The long cable chain of a gantry router needs a bed to lie in along the frame's side. Distances along the bed are from its middle, heights from the floor.

The chain is 90 wide and 40 high. Its lower run lies centred 57 out from the frame's face, underside at 182, and covers anything from -1604 to +58 as the gantry travels. Its fixed end has two M5 holes at +38, 30 and 60 out from the face.

The frame offers M5 threads at height 245, at -1545, -1195, -845, -495, -145 and +145. They are drilled before welding, so expect them to be up to half a millimetre out. More cables join from the plus end, where another tray begins at +450. Some of the cables carry 220 V to the motors.

The load is only chain and cables, but the chain mustn't wander out sideways. Chips and dust fall on it. Sixty a year.

A bent sheet channel does this without welding. I cut it from 2 mm DC01, fold it twice and powder-coat it.

It runs from -1700 to +200, 1900 long, so the chain's lower run is supported at both ends of travel. The floor's top is at 182. Inside width is 110, which leaves the 90 mm chain 10 on each side: enough to roll freely, too little to wander. The outer lip is 40 high, almost to the chain's top, and it also stiffens the long edge.

The back is 80 high because its screws must clear the chain. They sit 65 above the tray's underside, while the chain's top is at 42. The chain's bend does rise past them, so they get button heads: at 2.75 high, these leave 7 of the 10 beside the chain. Six holes of 6.6 for M5 screws give 0.8 mm each way, which covers the frame's error. Two 5.5 holes in the floor hold the chain's fixed end. Both ends stay open, so the other cables run straight in.

Powder coat alone would insulate the tray from the frame, and a chafed 220 V cable could make it live. So I have a spot 15 across masked from the coat round the screw hole at +145, on the inside. A toothed lock washer under that screw's head bites into the bare steel and earths the tray through the frame's thread. I've asked the frame's designer to keep that M5 thread free of paint. The chain ends at +58, so the washer takes none of its room. A smear of grease keeps rust off the bare spot.

The part in CadQuery (millimetres):

```python
"""Bed tray. Its origin is on the frame's face, at -750 along the bed and 180 above the floor."""

import cadquery as cq

SIDES = (-1, 1)


def row(count, pitch, middle=0):
    return [middle + (k - (count - 1) / 2) * pitch for k in range(count)]


CLEAR = {4: 4.5, 5: 5.5, 6: 6.6, 8: 9, 10: 11, 12: 13.5}
TRAY_T = 2
HALF_L = 1790
HALF_W = 855
CAP_T = 15
LEG_PITCH = 1690
BED_BUFFER = (30, 30)
BLOCK_X = (-210, 14)
GANTRY_BAR = (242, 25, 100)
GANTRY_BAR_X = sum(BLOCK_X) / 2
GANTRY_X = 1270
GANTRY_RANGE = [end * (HALF_L - CAP_T - BED_BUFFER[1] - GANTRY_BAR[0] / 2) - GANTRY_X - GANTRY_BAR_X for end in SIDES]
CHAIN_END = 20
CHAIN_HOLES = row(2, 30)
BED_TRAY = (1900, 114, 80, 40)
BED_TRAY_X = -750
BED_CHAIN_Y, BED_CHAIN_HEAD = HALF_W + BED_TRAY[1] / 2, GANTRY_X - 40
BED_CHAIN_FOOT = BED_CHAIN_HEAD + sum(GANTRY_RANGE) / 2
TIE_HOLES, TRAY_SCREW_UP = row(5, 350), 65
TIE_HOLE_X = [side * LEG_PITCH / 2 + x for side in SIDES for x in TIE_HOLES]
BED_BRACKET_Y = BED_CHAIN_Y - 12  # the middle of the chain's two screws


def tray(length, width, back, lip):
    """A channel along x: its back stands on y = 0, its floor lies on z = 0."""
    t = TRAY_T
    r = 2 * t  # outside the bends; the inside radius is one thickness
    return (
        cq.Workplane("YZ", origin=(-length / 2, 0, 0))
        .moveTo(0, back)
        .lineTo(0, r)
        .tangentArcPoint((r, 0), relative=False)
        .lineTo(width - r, 0)
        .tangentArcPoint((width, r), relative=False)
        .lineTo(width, lip)
        .lineTo(width - t, lip)
        .lineTo(width - t, r)
        .tangentArcPoint((width - r, t), relative=False)
        .lineTo(r, t)
        .tangentArcPoint((t, r), relative=False)
        .lineTo(t, back)
        .close()
        .extrude(length)
    )


result = (
    tray(*BED_TRAY)
    # The last of these holes earths the tray: 15 across round it, on the inside, is masked from the powder coat
    .copyWorkplane(cq.Workplane("XZ"))
    .pushPoints([(x - BED_TRAY_X, TRAY_SCREW_UP) for x in TIE_HOLE_X[:6]])
    .circle(CLEAR[6] / 2)
    .cutBlind(-TRAY_T)
    .copyWorkplane(cq.Workplane("XY"))
    .pushPoints([(BED_CHAIN_FOOT - CHAIN_END - BED_TRAY_X, BED_BRACKET_Y - HALF_W + y) for y in CHAIN_HOLES])
    .circle(CLEAR[5] / 2)
    .cutBlind(TRAY_T)
)
```
